The face of our robot is a dark window with lamps glowing behind it. When the lamps are off, guests should see the window and not the circuit board.

The head is a ball of 110 mm outer radius with a 3 mm wall. Seen from the front, its opening is 152.8 wide and 114.8 high with 36.4 mm corners, centred 9 mm below the ball's centre. The window must lie flush in it, inside and out, because four steel discs glued to its back meet magnets whose height is already set for a 107 mm inner radius.

Staff lift it out with a suction cup to reach the board, so it may not jam in the opening. It is wiped daily and carries no load. Make 200 a year, on cheap tooling.

Lamps must show through and the board must not, so the material is clear but tinted: blue acrylic. It polishes and wipes well, and its smooth face gives the suction cup a hold.

The shape is a piece of a ball. I form it from 4 mm sheet in a hollow ball-shaped tool, which is simple to make. The sheet thins to about 3 mm, matching the head's wall, so with an outer radius of 110 the inside lies near the 107 that the magnets expect. The tool sets only the outside, though: sheet varies in thickness and thins unevenly, so the inside may be some tenths of a millimetre off. The piece takes in only a shallow part of the ball, so it leaves the tool freely.

Seen from the front, the outline is 152 × 114 mm with 36 mm corners, centred 9 mm low. This leaves a gap of 0.4 mm all round: narrow to the eye, but enough for the window to come straight out. The edges are cut parallel to the direction of removal for the same reason. It has no holes; the discs are glued to its back. This is where the thickness is made good: the discs lie on the magnets of a jig that copies the head's opening, each with a dab of gap-filling glue, and the window is held flush with the jig's outside until the glue sets. Where the back is too thick for that, it is first ground down under the disc.

CAD program (build123d, mm):

```python
"""Visor."""

from build123d import *

SHELL = 3
HEAD_R = 110
VISOR = (152, 114, 36)
VISOR_DROP = 9
CUT = Mode.SUBTRACT


def window(size, grow=0, plane=Plane.XY):
    """A rounded rectangle (width, height, corner), grown all round."""
    with BuildSketch(plane) as outline:
        RectangleRounded(size[0] + 2 * grow, size[1] + 2 * grow, size[2] + grow)
    return outline.sketch


VISOR_PLANE = Plane.XZ.shift_origin((0, 0, -VISOR_DROP))

with BuildPart() as visor:
    Sphere(HEAD_R, rotation=(0, 0, 90))
    Sphere(HEAD_R - SHELL, rotation=(0, 0, 90), mode=CUT)
    extrude(window(VISOR, 0, VISOR_PLANE), 2 * HEAD_R, mode=Mode.INTERSECT)

result = visor.part
```
